Four 39 mm propellers on a small hand-flown drone need a guard over them that lets the air in and takes 10 N from a hand pressed on its top. Taking the joint with the lower guard as zero height, the propellers stand 30.4 mm out on the diagonals and reach 2.4 mm up; the joint itself is eight lands about 11 mm wide, every 45° from X, on a 115 mm circle, with 1.5 mm holes 4.2 mm deep at radius 55.3 on X and Y, and 1.4 mm thread-forming screws rising 4.6 mm at radius 54.4 on the diagonals. It may stand 28 mm tall, should weigh as little as possible and look like mirror gold, and 200,000 a year come from tools that open straight.

With 10 N on top and weight to save, I make a ribbed dome with a 1.2 mm skin, injection moulded in ABS and metallised. It stands 20.2 mm above the joint and leaves about 11 mm over the propeller hubs.

Eight spokes run from a 25 mm crown to the rim. The narrow ones are 1 mm wide, and as bare skin they would see over 100 MPa. A 0.9 mm keel makes every spoke 2.4 mm deep: 1.25 N × 41 mm / 2 on 0.86 mm³ is 30 MPa, against about 40 for ABS. Thin veins and three rows of chevrons fill the gaps.

The keels end in the posts and bosses at the rim, so load goes straight to the joint. The posts carry 1.3 mm pins, 2 mm long. The bosses have 1.1 mm pilots, 5.5 mm deep. All windows are drafted along the pull, and a gate in the crown feeds the spokes alike. The keels are not: their sides are drawn parallel, and need 0.5° each before the tool is cut. That thins their lower edge by less than 0.05 mm and leaves the stress at about 30 MPa.

The model, in CadQuery:

```python
"""Upper cage. Heights are over the drone's feet, so the joint with the lower guard is at z = 27."""

import cadquery as cq
from math import atan2, cos, degrees, hypot, radians, sin, tan

WALL = 0.95
DRAFT = 1
RIB_DRAFT = 0.6
CAGE_R = 57.5
SEAM_Z = 27
RIM_LEAN, RIM_T = 4, 1.3
RIM_RING_R = 56.1  # inside
UPPER_RING_Z, UPPER_RING_H = 31.3, 1.6
PLATES = 8
PLATE_W = 10.5
PLATE_FILLET = 1.8
POST_R, POST_D = 55.3, 3.3  # dowel posts behind the broad spokes
PIN_D = 1.3
PIN_L = 2
RIM_SCREW_R = 54.4
TOP_Z = 47.2
CROWN_SPHERE = 85
DOME_SLOPE, FLANK_SLOPE = 10, 50
SHOULDER_AT, SHOULDER_R = 44.1, 12
SKIN = 1.2
CROWN_R = 12.5
RIB_W = 1
SPOKE_W = 3.1
RIB_ROUND = 0.3
CHEVRONS = [(15.6, 20.3, 20.3, 1.3), (26.5, 39.8, 39.3, RIB_W), (38.3, 57.6, 56.2, RIB_W)]  # radius on the vein, on the broad spoke and on the narrow one; width
WINDOW_FILLET, SLIVER_FILLET = 0.55, 0.4
PAD_R, PAD_D = 55.4, 7  # round pad at the foot of each broad spoke
NECK = [(57, 0.9), (52.3, 2.5)]  # radius and half width where the chevrons gather on a narrow spoke
KEEL_DEPTH, KEEL_W = 2.4, 0.9
KEEL_R = (CROWN_R - 2, POST_R - POST_D / 2 + 0.1)  # from under the crown into the dowel post
EJECTOR_R, EJECTOR_Z, EJECTOR_D = 38.1, 38.7, 1.3  # ejector pads on the keels
LEAD_IN = 0.3
PILOT_D = 1.1
RIM_PILOT_L = 5.5
BOSS_D = 3


def lean(height, angle=DRAFT):
    return height * tan(radians(angle))


def polar(radius, angle):
    return radius * cos(radians(angle)), radius * sin(radians(angle))


def rim_r(z):
    return CAGE_R - lean(abs(z - SEAM_Z), RIM_LEAN)


def turned(*points):
    """A solid of revolution about Z through (radius, height) points."""
    return cq.Workplane("XZ").polyline(points).close().revolve(360, (0, 0, 0), (0, 1, 0))


def drafted(d, z, to, angle=DRAFT, x=0):
    """A round boss or core pin, d across at z, that widens toward the height "to"."""
    return turned((0, z), (d / 2, z), (d / 2 + lean(abs(to - z), angle), to), (0, to)).translate((x, 0, 0))


def pilot_hole(z, d, depth, x=0, lead_in=LEAD_IN):
    """A cored hole with a lead-in, upward from the face at z."""
    return turned((0, z), (d / 2 + lead_in, z), (d / 2, z + lead_in), (d / 2, z + depth), (0, z + depth)).translate((x, 0, 0))


def around(body, first=0, count=4):
    return body.newObject(
        [
            shape.rotate(cq.Vector(0, 0, 0), cq.Vector(0, 0, 1), first + k * 360 / count)
            for k in range(count)
            for shape in body.vals()
        ]
    )


def rim_gaps(ring_z):
    """The eight openings between the plates, from a rim ring down past the seam."""
    half = CAGE_R * sin(radians(180 / PLATES)) - PLATE_W / 2
    reach = ring_z - SEAM_Z + 1
    foot = half + lean(reach, 3)
    gap = (
        cq.Workplane("YZ")
        .workplane(offset=CAGE_R - 8)
        .polyline([(-half, ring_z), (-foot, ring_z - reach), (foot, ring_z - reach), (half, ring_z)])
        .close()
        .extrude(10)
        .edges("|X and >Z")
        .fillet(PLATE_FILLET)
    )
    return around(gap, 180 / PLATES, PLATES)


def dome_section(inset, base=SEAM_Z):
    """Half section of the solid saucer, inset under its skin, from the height "base" up."""
    centre_z = TOP_Z - CROWN_SPHERE
    shoulder_z = centre_z + (CROWN_SPHERE - SHOULDER_R - SHOULDER_AT * sin(radians(DOME_SLOPE))) / cos(radians(DOME_SLOPE))

    def crown(slope):
        x, z = polar(CROWN_SPHERE - inset, 90 - slope)
        return x, centre_z + z

    def shoulder(slope):
        x, z = polar(SHOULDER_R - inset, 90 - slope)
        return SHOULDER_AT + x, shoulder_z + z

    flank_x, flank_z = shoulder(FLANK_SLOPE)
    return (
        cq.Workplane("XZ")
        .moveTo(0, TOP_Z - inset)
        .threePointArc(crown(DOME_SLOPE / 2), crown(DOME_SLOPE))
        .lineTo(*shoulder(DOME_SLOPE))
        .threePointArc(shoulder((DOME_SLOPE + FLANK_SLOPE) / 2), (flank_x, flank_z))
        .lineTo(flank_x + (flank_z - base) / tan(radians(FLANK_SLOPE)), base)
        .lineTo(0, base)
        .close()
    )


def dome(inset, base=SEAM_Z):
    """The solid saucer, trimmed to the lean of the rim."""
    rim = turned((0, SEAM_Z), (CAGE_R, SEAM_Z), (rim_r(TOP_Z + 1), TOP_Z + 1), (0, TOP_Z + 1))
    return dome_section(inset, base).revolve(360, (0, 0, 0), (0, 1, 0)).intersect(rim)


def dome_windows():
    """The windows of one eighth of the dome, between a broad spoke on X and a narrow one."""
    sector, vein = 360 / PLATES, 180 / PLATES
    plan = (
        cq.Sketch()
        .circle(RIM_RING_R + lean(TOP_Z - UPPER_RING_Z, RIB_DRAFT))
        .polygon([(0, 0), (2 * CAGE_R, 0), polar(2 * CAGE_R, sector), (0, 0)], mode="i")
        .circle(CROWN_R, mode="s")
        .push([(CAGE_R / 2, 0)])
        .rect(CAGE_R, SPOKE_W, mode="s")
        .reset()
    )
    for angle in (vein, sector):
        plan = plan.push([polar(CAGE_R / 2, angle)]).rect(CAGE_R, RIB_W, angle=angle, mode="s").reset()
    for node, broad, narrow, width in CHEVRONS:
        x0, y0 = polar(node, vein)
        for x1, y1 in (polar(broad, 0), polar(narrow, sector)):
            plan = (
                plan.push([((x0 + x1) / 2, (y0 + y1) / 2)])
                .slot(hypot(x1 - x0, y1 - y0), width, angle=degrees(atan2(y1 - y0, x1 - x0)), mode="s")
                .reset()
            )
    plan = (
        plan.push([(PAD_R, 0)])
        .circle(PAD_D / 2, mode="s")
        .reset()
        .polygon([*NECK, *[(r, -w) for r, w in NECK[::-1]], NECK[0]], angle=sector, mode="s")
        .clean()
    )
    return [
        window.fillet2D(WINDOW_FILLET if window.Area() > 20 else SLIVER_FILLET, window.Vertices())
        for window in plan
    ]


def window_cutter(window):
    """A window's opening through the dome, narrowing downward."""
    depth = TOP_Z - UPPER_RING_Z + 0.1
    top = window.outerWire()
    bottom = top.offset2D(-lean(depth, RIB_DRAFT), "intersection")[0]
    return cq.Solid.makeLoft([top.translate(cq.Vector(0, 0, TOP_Z)), bottom.translate(cq.Vector(0, 0, TOP_Z - depth))])


def upper_room():
    """All that lies under the dome's skin and inside the rim."""
    return dome(SKIN, UPPER_RING_Z).union(
        turned((0, SEAM_Z), (CAGE_R - RIM_T, SEAM_Z), (CAGE_R - RIM_T - lean(UPPER_RING_Z - SEAM_Z, RIB_DRAFT), UPPER_RING_Z), (0, UPPER_RING_Z))
    )


cutters = [window_cutter(window) for window in dome_windows()]
windows = cq.Workplane("XY").newObject(cutters + [cutter.mirror("XZ") for cutter in cutters])

# deepens each of the eight spokes
keel = (
    dome_section(SKIN / 2)
    .extrude(KEEL_W / 2, both=True)
    .cut(dome_section(KEEL_DEPTH).extrude(KEEL_W, both=True))
    .intersect(
        cq.Workplane("XY", origin=(KEEL_R[0], 0, SEAM_Z)).box(KEEL_R[1] - KEEL_R[0], 2 * KEEL_W, TOP_Z, centered=(False, True, False))
    )
    .union(drafted(EJECTOR_D, EJECTOR_Z, EJECTOR_Z + 2, x=EJECTOR_R))
)

pin = turned((0, SEAM_Z - PIN_L), (PIN_D / 2 - LEAD_IN, SEAM_Z - PIN_L), (PIN_D / 2, SEAM_Z - PIN_L + LEAD_IN), (PIN_D / 2, SEAM_Z), (0, SEAM_Z))
post = (
    drafted(POST_D, SEAM_Z, TOP_Z, DRAFT, POST_R)
    .intersect(dome(SKIN / 3))
    .union(pin.translate((POST_R, 0, 0)))
)

# web to the plate
web_l, web_w, web_h = CAGE_R - RIM_SCREW_R - WALL / 2, 1.2, UPPER_RING_Z + 1 - SEAM_Z
web = (
    cq.Workplane("XY", origin=(RIM_SCREW_R + web_l / 2, 0, SEAM_Z))
    .rect(web_l, web_w)
    .workplane(offset=web_h)
    .rect(web_l + 2 * lean(web_h), web_w + 2 * lean(web_h))
    .loft(ruled=True)
)
boss = (
    drafted(BOSS_D, SEAM_Z, TOP_Z, DRAFT, RIM_SCREW_R)
    .union(web)
    .intersect(dome(SKIN / 3))
    .cut(pilot_hole(SEAM_Z, PILOT_D, RIM_PILOT_L, RIM_SCREW_R))
)

cage = dome(0).cut(upper_room()).cut(around(windows))
flanks = {edge.hashCode() for face in cage.faces().vals() if 0 < face.normalAt().z < 0.03 for edge in face.Edges()}
cage = (
    cage.faces()
    .filter(lambda face: face.normalAt().z > 0.5)
    .edges()
    .filter(lambda edge: edge.hashCode() in flanks)
    .fillet(RIB_ROUND)
)
cage = cage.cut(rim_gaps(UPPER_RING_Z))
low, high, inner = UPPER_RING_Z, UPPER_RING_Z + UPPER_RING_H, RIM_RING_R - 0.25
cage = (
    cage.union(turned((inner, low), (rim_r(low), low), (rim_r(high - 0.4), high - 0.4), (rim_r(high) - 0.3, high), (inner + lean(UPPER_RING_H), high)))
    .union(around(keel, count=PLATES))
    .union(around(post))
    .union(around(boss, 45))
)

result = cage
```
